The vertical carriage of a small mill runs behind a fixed cover, and the spindle head hangs in front of it. Two equal pieces join them, one through the slot on each side of the cover: 900 a year.

Datum for each: the carriage's front face, at a 3 mm dowel that stands out of it; y is up.
- The slot is 9 mm wide, centred on the dowel.
- M4 screws run from the head's plate through the piece into the carriage, at y −39, −22 and 22.
- The carriage ends at y ±43.
- The cover's face stands 3 mm in front of the datum, and screw heads at its lower end 5.9 mm. The head's plate passes over them.

The dowel goes on into the head's plate and squares it. The cutter, 160 mm below the datum, is pushed with up to 135 N; the worse-loaded piece takes about 95 N of it. Dust gets in.

The slot sets the width. A 7 mm bar leaves 1 mm on each side, and 7 mm of height carries the head's plate 1.1 mm clear of the cover's screw heads.

The load of 95 N × 160 mm = 15 N m becomes about 250 N over the 61 mm between the outer screws. The screws clamp the bar between two flat faces, so it works in compression, and 6061 flat bar is ample. Milling gives both bars the same height, without which the head would sit twisted.

Each bar is 71 mm long, from y −43 to 28, with 2 mm corners. The three 4.5 mm screw holes leave walls of 1.25 mm at the sides. The 3.1 mm dowel hole is free, because carriage and plate do the locating.

The model, in CadQuery:

```python
"""Z web."""

import cadquery as cq

CLEARANCE = {2.5: 2.9, 2.9: 3.4, 3: 3.4, 4: 4.5, 5: 5.5, 6: 6.6}
WEB_DOWEL_D = 3
WEB_W = 7
WEB_H = 7
Z_WEB = ((-43, 28), (-39, -22, 22), 0)


def web(ends, bolts, dowel):
    """A bar that reaches from the carriage through the slot beside the cover."""
    return (
        cq.Workplane("XY", origin=(0, sum(ends) / 2, 0))
        .rect(WEB_W, ends[1] - ends[0])
        .extrude(WEB_H)
        .edges("|Z")
        .fillet(2)
        .faces(">Z")
        .workplane(origin=(0, 0, WEB_H))
        .pushPoints([(0, y) for y in bolts])
        .hole(CLEARANCE[4])
        .faces(">Z")
        .workplane(origin=(0, 0, WEB_H))
        .pushPoints([(0, dowel)])
        .hole(WEB_DOWEL_D + 0.1)
    )


result = web(*Z_WEB)
```
